Design the shaft of an arcade lever, 50,000 a year. Heights are from the pivot's centre.

- Ball top: M6 thread, 16 mm deep, lower face at +36.5 mm, centre at +51.5 mm. It is screwed on last, while the shaft can be reached only from below.
- Loose cover tube: 8.2 mm bore at its top, from +1 to +36.2 mm.
- Pivot: 6.5 mm bore, top face at +1 mm; the shaft must press down on it.
- Spring seat and actuator: 6.5 mm bores. The actuator's lower face is at -26.1 mm, and a spring pushes it down with 10 N, so the shaft must hold it there.

The worst push is 100 N sideways at the ball's centre, resisted at the pivot and by a stop about 23 mm below it. Sweaty hands are near; it mustn't rust.

Bending peaks at the pivot. A 6.4 mm stem there sees 100 x 50.5 / 25.7 mm³ = about 200 MPa, roughly half the yield of drawn free-cutting steel. That steel also turns quickly, and nickel plating keeps off rust.

Above the pivot the shaft is 8 mm, the size of the bright bar, so that length needs no turning. The step down to 6.4 mm at +1 mm is the shoulder that presses on the pivot.

A bought E-clip holds the actuator. Its groove is 4 mm across and 0.8 mm wide, with its upper edge at -26 mm; the 0.7 mm clip, pushed to the groove's lower side, puts its face at -26.1 mm.

The M6 end is 11 mm long, including a 2 mm relief of 4.6 mm diameter that lets the ball seat fully on the shoulder. A 1.5 mm slot in the lower end takes a screwdriver while the ball is tightened.

CAD program (OpenSCAD, mm):

```openscad
// Shaft.

$fn = 96;

BALL_Z = 51.5;
PIVOT_TOP = 1;
SHAFT_D = 8;
STEM_D = 6.4;
SHAFT_END = -30;
SLOT_W = 1.5;
SLOT_DEEP = 1.5;
BALL_THREAD = 6;
THREAD_L = 11;
RELIEF_D = 4.6;
RELIEF_L = 2;
SHOULDER = BALL_Z - 15;
CLIP_Z = -26;
CLIP_D = 4;
GROOVE_W = 0.8;
eps = 0.01;

stem = STEM_D / 2;
neck = RELIEF_D / 2;
top = SHOULDER + THREAD_L;

module shaft() {
    rotate_extrude()
        polygon([
            [0, SHAFT_END], [stem - 0.4, SHAFT_END], [stem, SHAFT_END + 0.4],
            [stem, CLIP_Z - GROOVE_W], [CLIP_D / 2, CLIP_Z - GROOVE_W],
            [CLIP_D / 2, CLIP_Z], [stem, CLIP_Z],
            [stem, PIVOT_TOP], [SHAFT_D / 2, PIVOT_TOP],
            [SHAFT_D / 2, SHOULDER], [neck, SHOULDER],
            [neck, SHOULDER + RELIEF_L], [BALL_THREAD / 2, SHOULDER + RELIEF_L],
            [BALL_THREAD / 2, top - 0.7], [neck, top], [0, top],
        ]);
}

module slot() {
    translate([-SHAFT_D / 2, -SLOT_W / 2, SHAFT_END - eps])
        cube([SHAFT_D, SLOT_W, SLOT_DEEP + eps]);
}

difference() {
    shaft();
    slot();  // for a screwdriver
}
```
